Please design the front of the hollow column that carries one end of a positioner's turning frame. Datum: the turning axis, at the column's front face.

The column is 400 mm wide and 200 mm deep. It stands on a foot plate whose top is 706 mm below the axis and ends 150 mm above the axis. A turned steel boss, 35 mm thick, goes through the front wall on the axis with a shoulder of 233.6 mm diameter. A cross rib 387.6 mm wide and 80 mm deep is welded behind the front wall, 140 mm below the axis. The rear of the column is a separate piece, added after them.

The boss brings in 4.6 kN of weight, acting up to 45 mm in front of the face, and 1,960 N m of peak torque about the axis. Welders must reach boss and rib from inside. 300 a year.

A closed tube would hide the boss and rib from the welder, so the front is an open channel that the rear piece closes afterwards. Its legs are only 50 mm deep, which leaves the inside open to the torch and puts the seams on the sides, where they can be ground flush.

It is laser-cut and folded from 6 mm S235: 400 mm across, 856 mm high, with bends of 8 mm inside radius. The hole for the boss is 234 mm, 0.2 mm clear all round, so the boss drops in and is centred well enough for machining after welding. That leaves 83 mm of wall on each side.

The weld round the hole is 735 mm long. Peak torque loads it with 1,960 / 0.117 / 735 = 23 N per mm, which is little. The top edge is broken by 0.4 mm, since hands reach it.

CAD program (FreeCAD, mm):

```python
"""Column front."""

import FreeCAD as App
import Part
from FreeCAD import Vector

AXIS_Z = 850
EDGE_BREAK = 0.4  # ground on the cut edges of pieces that are too large for the tumbler
TUBE_H = 100
FOOT_T = 15
BASE_TOP = FOOT_T + TUBE_H
COLUMN_W = 400
COLUMN_TOP = 1000
COLUMN_T, COLUMN_BEND_R = 6, 8  # plate thickness
COLUMN_FRONT_LEG = 50  # two folded halves, their seams ground flush
FOOT_PLATE_T = 12
PAD_T = 16
SHIM_T = 1
PAD_TOP = BASE_TOP + PAD_T
COLUMN_SEAT = PAD_TOP + SHIM_T
COLUMN_BOTTOM = COLUMN_SEAT + FOOT_PLATE_T
BOSS_HOLE = 234


def rounded_bar(width, z0, z1, r):
    """A bar along y from the column's bottom to its top, its two lower long edges rounded."""
    bar = Part.makeBox(width, COLUMN_TOP - COLUMN_BOTTOM, z1 - z0,
                       Vector(-width / 2, COLUMN_BOTTOM - AXIS_Z, z0))
    edges = [e for e in bar.Edges
             if abs(e.CenterOfMass.z - z0) < 0.01 and abs(e.CenterOfMass.x) > 1]
    return bar.makeFillet(r, edges)


def channel(width, leg, t, r):
    """A folded U: its web's outer face at z = 0, its legs toward +z."""
    return rounded_bar(width, 0, leg, r + t).cut(rounded_bar(width - 2 * t, t, leg, r))


def break_rim(shape, y):
    rim = [e for e in shape.Edges if abs(e.CenterOfMass.y - y) < 0.01]
    return shape.makeChamfer(EDGE_BREAK, rim)


def column_half(leg):
    half = channel(COLUMN_W, leg, COLUMN_T, COLUMN_BEND_R)
    return break_rim(half, COLUMN_TOP - AXIS_Z)


front = column_half(COLUMN_FRONT_LEG)
front = front.cut(Part.makeCylinder(BOSS_HOLE / 2, COLUMN_T))

result = front
Part.show(result)
```
